- Closes the underside of a round, hollow stand and keeps the lead inside off the table.
- The stand's recess is 106.6 mm across and 3.5 mm deep, measured up from the rim that stands on the table. Inside it the hollow is 90 mm across.
- Four M3 threads, 6 mm deep, lie on a 97 mm circle in the recess's floor, at 45° to the stand's front.
- Neither plate nor screws may reach below the rim, or the stand rocks.
- The stand carries a top-heavy robot hand, so weight is welcome down here.
- 200 a year, dry rooms.

A flat disc does the job, so I laser cut it from stainless sheet. At 106 mm across it has 0.3 mm of play all round, and the screws place it.

The sheet is 3.04 mm thick and lies 0.46 mm above the table. It weighs about 210 g, three times as much as the same disc in aluminium, and all of that sits at the lowest point of a top-heavy stand.

Four 3.4 mm holes are countersunk to 6.8 mm, so the heads of M3 countersunk screws lie flush and clear of the table. The countersink is 1.7 mm deep, which leaves 1.3 mm of full sheet under it. An 8 mm screw then ends inside the 6 mm thread.

CAD program (build123d, mm):

```python
"""Bottom plate. z = 0 on its underside, which lies 0.46 mm above the stand's rim."""

import math
from build123d import *

FREE_HOLE = {1.6: 1.8, 2: 2.2, 2.2: 2.4, 3: 3.4, 4: 4.5}
LID_D, LID_T, LID_CIRCLE, LID_SCREWS = 106, 3.04, 97, 4  # bottom plate
LID_SINK = 6.8
LOW = (Align.CENTER, Align.CENTER, Align.MIN)
Z = Vector(0, 0, 1)


def polar(r, degrees):
    return r * math.cos(math.radians(degrees)), r * math.sin(math.radians(degrees))


def rod(at, along, d, length, mode=Mode.ADD):
    with Locations(Plane(at, z_dir=along)):
        Cylinder(d / 2, length, align=LOW, mode=mode)


def bore(at, along, d, depth):
    rod(at, along, d, depth, Mode.SUBTRACT)


def sink(at, along, d, to_d):
    """A 90 degree countersink or lead-in."""
    with Locations(Plane(at, z_dir=along)):
        Cone(d / 2, to_d / 2, (d - to_d) / 2, align=LOW, mode=Mode.SUBTRACT)


LID_BOLTS = [polar(LID_CIRCLE / 2, 45 + 360 / LID_SCREWS * k) for k in range(LID_SCREWS)]

with BuildPart() as lid:
    Cylinder(LID_D / 2, LID_T, align=LOW)
    for at in LID_BOLTS:
        bore((*at, 0), Z, FREE_HOLE[3], LID_T)
        sink((*at, 0), Z, LID_SINK, FREE_HOLE[3])

result = lid.part
```
